Lower half of the water tank that slides into a floor robot's tail from behind. It should hold at least 180 ml and show the water.

Zero is the robot's centre on the floor, y forward.
- Upper half joins at z 44.5, tight for good.
- Bay: 52° to each side of the tail, front wall y −94, with a bulge x ±50.5 back to y −145 (corner radius 12.5). Shelves at z 12.4 carry the tank. The body's radius is 170.
- Latch: slides 3 mm down from z 27, 37.4 wide, between y −155.3 and −166, with a narrower bar, 33.6 wide, out to the rear face. Its 5 mm spring stands at y −160.5, foot at z 24.
- Outlet valve for a 7 mm hole, in the front wall at x 108, z 20.
- Mop plate below: 3 mm pegs, 3.5 long, at (±63, −120); barbs at x ±62 to 72, z 16.6, reach 0.5 into the front wall.

Fingers must find a grip under the latch. 200,000 a year.

Clear and tough points to polycarbonate, smoked, injection moulded and welded to the upper half. Walls are 2.2 mm. The outline follows the bay with about 1 mm to spare and narrows downward, so it slides in easily. A bevel at the front foot rides up onto the shelves.

About 77 cm² by 3 cm, less the latch's pocket, gives some 200 ml.

The pocket stands on the floor inside the tank and is hollow beneath, so that no thick block sinks or voids. Its floor at z 24 lets the latch drop its 3 mm, and a 3.6 mm peg holds the spring. Below it a recess 64 mm wide, 5 mm deep and 2.6 mm high lets fingertips under the edge.

Nothing for the mop plate may leak, so its peg holes are blind bosses, 4 mm deep, and its barbs catch in shallow notches that don't go through the wall. One slide forms the notches and the valve's hole, another the pocket's mouth.

The model, in FreeCAD:

```python
"""Tank base."""

import math
import FreeCAD as App
import Part
from FreeCAD import Vector

DRAFT = 0.6  # on every face along a pull
CORNER_R = 1  # inside corners between walls
BAY_Y = -94
BULGE_X = 50.5
BULGE_Y = -145.2
BULGE_R = 12.5
TANK_R = 169.3
TANK_ANGLE = 51.5
TANK_Z = 12.6
TANK_SEAM = 44.5
TANK_GRIP = (32, 2.6, 164)
TANK_WALL = 2.2
POCKET_X = 19
POCKET_Z = 24
LATCH_X = 16.8
POCKET_Y = -155
LATCH_SPRING_Y = -160.5
OUTLET_X, OUTLET_Z = 108, 20
MOP_POSTS = ((63, -120), (67, -102))
MOP_CLIP_X, MOP_BARB_Z = (62, 72), 16.6  # and mirrored
FAR = 200  # beyond the body


def slope(rise, angle=DRAFT):
    return rise * math.tan(math.radians(angle))


def polar(r, angle, about=(0, 0)):
    return about[0] + r * math.cos(math.radians(angle)), about[1] + r * math.sin(math.radians(angle))


def pairs(*points):
    """Each point, and its mirror image on the left."""
    return [(side * x, y) for x, y in points for side in (1, -1)]


def polygon(*points):
    return Part.Face(Part.makePolygon([*points, points[0]]))


def rounded(arcs, z):
    """A closed wire of arcs (centre, radius, start angle, end angle), with straight lines between them."""
    edges = []
    for (centre, r, a0, a1), (next_centre, next_r, next_a0, _) in zip(arcs, arcs[1:] + arcs[:1]):
        points = [Vector(*polar(r, a, centre), z) for a in (a0, (a0 + a1) / 2, a1)]
        edges.append(Part.Arc(*points).toShape())
        start = Vector(*polar(next_r, next_a0, next_centre), z)
        if start.distanceToPoint(points[2]) > 1e-6:
            edges.append(Part.makeLine(points[2], start))
    return Part.Wire(edges)


def rect(x0, x1, y0, y1, z, r=0):
    if r:
        return rounded([
            ((x1 - r, y0 + r), r, -90, 0),
            ((x1 - r, y1 - r), r, 0, 90),
            ((x0 + r, y1 - r), r, 90, 180),
            ((x0 + r, y0 + r), r, 180, 270),
        ], z)
    return Part.makePolygon([Vector(x0, y0, z), Vector(x1, y0, z), Vector(x1, y1, z), Vector(x0, y1, z), Vector(x0, y0, z)])


def drafted_rect(x0, x1, y0, y1, z0, z1, r=0, angle=DRAFT):
    """Full size at level z0 and drawn in by the angle on its way to z1 (let out, if that is negative)."""
    d = slope(abs(z1 - z0), angle)
    ends = [rect(x0, x1, y0, y1, z0, r), rect(x0 + d, x1 - d, y0 + d, y1 - d, z1, r - d if r else 0)]
    return Part.makeLoft(ends, True, True)


def drafted_disc(d, z0, z1, at=(0, 0), angle=DRAFT):
    ends = sorted([(z0, d / 2), (z1, d / 2 - slope(abs(z1 - z0), angle))])
    (low, r_low), (high, r_high) = ends
    return Part.makeCone(r_low, r_high, high - low, Vector(at[0], at[1], low))


def edges_at(body, z):
    return [e for e in body.Edges if abs(e.CenterOfMass.z - z) < 1e-4]


def eased(body, z, r=CORNER_R):
    """The body with the edges of its face at level z rounded: cut away, it leaves a fillet."""
    return body.makeFillet(r, edges_at(body, z))


def side_x(y, inset):
    """Where the side of the tail's sector stands at that y."""
    angle = math.radians(TANK_ANGLE)
    return (-y - inset / math.sin(angle)) * math.tan(angle)


def tank_face(z):
    """Where the base's front wall stands at that height."""
    return BAY_Y - 1 - slope(TANK_SEAM - z)


def sector(z):
    """All that lies behind the front wall and between the sides at that height."""
    inset = slope(TANK_SEAM - z)
    front, back = side_x(tank_face(z), inset), side_x(FAR * -1, inset)
    points = [(front, tank_face(z)), (-front, tank_face(z)), (-back, -FAR), (back, -FAR), (front, tank_face(z))]
    return Part.makePolygon([Vector(x, y, z) for x, y in points])


def room_outline(z):
    """The inside of the tank at that height, with its corners rounded."""
    inset = TANK_WALL + slope(TANK_SEAM - z)
    r = 2 * CORNER_R - slope(TANK_SEAM - z)
    core = inset + r  # the corners' centres lie this far inside
    core_r = TANK_R - core
    end = TANK_ANGLE - math.degrees(math.asin(core / core_r))
    y = BAY_Y - 1 - core
    x_bulge, x_side = BULGE_X + 1 + core, side_x(y, core)
    x_end, y_end = polar(core_r, -90 + end)
    bulge_x, bulge_y, bulge_r = BULGE_X - BULGE_R, BULGE_Y + BULGE_R, BULGE_R + 1 + inset
    return rounded([
        ((0, 0), TANK_R - inset, -90 - end, -90 + end),
        ((x_end, y_end), r, -90 + end, TANK_ANGLE),
        ((x_side, y), r, TANK_ANGLE, 90),
        ((x_bulge, y), r, 90, 180),
        ((bulge_x, bulge_y), bulge_r, 0, -90),
        ((-bulge_x, bulge_y), bulge_r, -90, -180),
        ((-x_bulge, y), r, 0, 90),
        ((-x_side, y), r, 90, 180 - TANK_ANGLE),
        ((-x_end, y_end), r, 180 - TANK_ANGLE, 270 - end),
    ], z)


def pocket_walls(z0, z1):
    return drafted_rect(-POCKET_X - 2.4, POCKET_X + 2.4, -FAR, POCKET_Y + 2.4, z0, z1)


def rooted_walls(z0, z1, r):
    """The pocket's walls with a fillet round their foot, on a thin sole that lies in the floor."""
    x, y, grow = POCKET_X + 2.4, POCKET_Y + 2.4, r + 0.05
    sole = Part.makeBox(2 * (x + grow), y + FAR + 2 * grow, 0.2, Vector(-x - grow, -FAR - grow, z0 - 0.2))
    body = pocket_walls(z0, z1).fuse(sole)
    foot = [e for e in edges_at(body, z0)
            if abs(e.CenterOfMass.x) < x + 0.1 and -FAR - 0.1 < e.CenterOfMass.y < y + 0.1]
    return body.makeFillet(r, foot)


def rooted_peg(d, z0, z1, at, r):
    """A drafted peg with a fillet round its foot, on a thin sole that lies in the floor."""
    sole = Part.makeCylinder(d / 2 + r + 0.05, 0.2, Vector(at[0], at[1], z0 - 0.2))
    body = drafted_disc(d, z0, z1, at).fuse(sole)
    foot = [e for e in edges_at(body, z0) if isinstance(e.Curve, Part.Circle) and abs(e.Curve.Radius - d / 2) < 1e-4]
    return body.makeFillet(r, foot)


floor = TANK_Z + TANK_WALL

# the tail's segment, less the bulge that houses the fan
tank = drafted_disc(2 * TANK_R, TANK_SEAM, TANK_Z)
tank = tank.common(Part.makeLoft([sector(TANK_Z), sector(TANK_SEAM)], True, True))
tank = tank.cut(drafted_rect(-BULGE_X - 1, BULGE_X + 1, BULGE_Y - 1, 0, TANK_SEAM, TANK_Z, BULGE_R + 1, -DRAFT))
tank = tank.removeSplitter()
tank = tank.makeFillet(1.5, [max(edges_at(tank, TANK_Z), key=lambda e: e.Length)])
front = tank_face(TANK_Z)
ramp = polygon(Vector(-FAR, front - 1.5, TANK_Z), Vector(-FAR, front + 0.5, TANK_Z), Vector(-FAR, front + 0.5, TANK_Z + 2))
tank = tank.cut(ramp.extrude(Vector(2 * FAR, 0, 0)))  # rides up onto the shelves
room = Part.makeLoft([room_outline(floor), room_outline(TANK_SEAM)], True, True)
tank = tank.cut(eased(room, floor))

# the finger recess in its lower edge
half, high, r = TANK_GRIP


def grip(grow, outer):
    face = polygon(
        Vector(-half - grow, 0, TANK_Z),
        Vector(half + grow, 0, TANK_Z),
        Vector(half + grow - 5, 0, TANK_Z + high + grow),
        Vector(5 - half - grow, 0, TANK_Z + high + grow),
    )
    ring = polygon(
        Vector(r - grow, 0, TANK_Z),
        Vector(outer, 0, TANK_Z),
        Vector(outer, 0, TANK_Z + 6),
        Vector(r - grow + 0.2, 0, TANK_Z + 6),
    ).revolve(Vector(0, 0, 0), Vector(0, 0, 1), 360)
    return face.extrude(Vector(0, -FAR, 0)).common(ring)


tank = tank.fuse(grip(TANK_WALL, TANK_R - 2)).removeSplitter()
tank = tank.cut(grip(0, FAR))

# the latch's pocket stands on the floor, hollow beneath
tank = tank.fuse(pocket_walls(floor, TANK_SEAM).common(drafted_disc(2 * TANK_R - 2, TANK_SEAM, floor))).removeSplitter()
root = rooted_walls(floor, TANK_SEAM, CORNER_R).common(drafted_disc(2 * r - TANK_WALL, floor - 1, floor + 2))
tank = tank.fuse(root).removeSplitter()
# the latch's slideway, and its narrower mouth; both widen upward
tank = tank.cut(drafted_rect(-POCKET_X, POCKET_X, -TANK_R + 3, POCKET_Y, POCKET_Z, TANK_SEAM, 0, -DRAFT))
tank = tank.cut(drafted_rect(-LATCH_X - 0.3, LATCH_X + 0.3, -TANK_R - 6, POCKET_Y, POCKET_Z, TANK_SEAM, 0, -DRAFT))
hollow = drafted_rect(-POCKET_X, POCKET_X, -TANK_R + 3.6, POCKET_Y, TANK_Z, POCKET_Z - TANK_WALL, 1.5)
tank = tank.cut(eased(hollow, POCKET_Z - TANK_WALL))
tank = tank.fuse(drafted_disc(3.6, POCKET_Z, POCKET_Z + 4, (0, LATCH_SPRING_Y))).removeSplitter()

# blind bosses and notches for the mop plate's pegs and clips, and the seat of the outlet valve
for at in pairs(MOP_POSTS[0]):
    tank = tank.fuse(rooted_peg(6.8, floor, TANK_Z + 6, at, CORNER_R)).removeSplitter()
    tank = tank.cut(Part.makeCylinder(3.15 / 2, 4, Vector(at[0], at[1], TANK_Z)))
    tank = tank.cut(drafted_disc(3.15 + 2 * 0.6, TANK_Z, TANK_Z + 0.6, at, 45))
x0, x1 = MOP_CLIP_X
notch_y = tank_face(MOP_BARB_Z) - 0.65
for x in (x0 - 0.5, -x1 - 0.5):
    tank = tank.cut(Part.makeBox(x1 - x0 + 1, BAY_Y + 1 - notch_y, 2.5, Vector(x, notch_y, MOP_BARB_Z - 0.5)))
tank = tank.cut(Part.makeCylinder(7 / 2, 5, Vector(OUTLET_X, BAY_Y, OUTLET_Z), Vector(0, -1, 0)))

result = tank.removeSplitter()
Part.show(result)
```
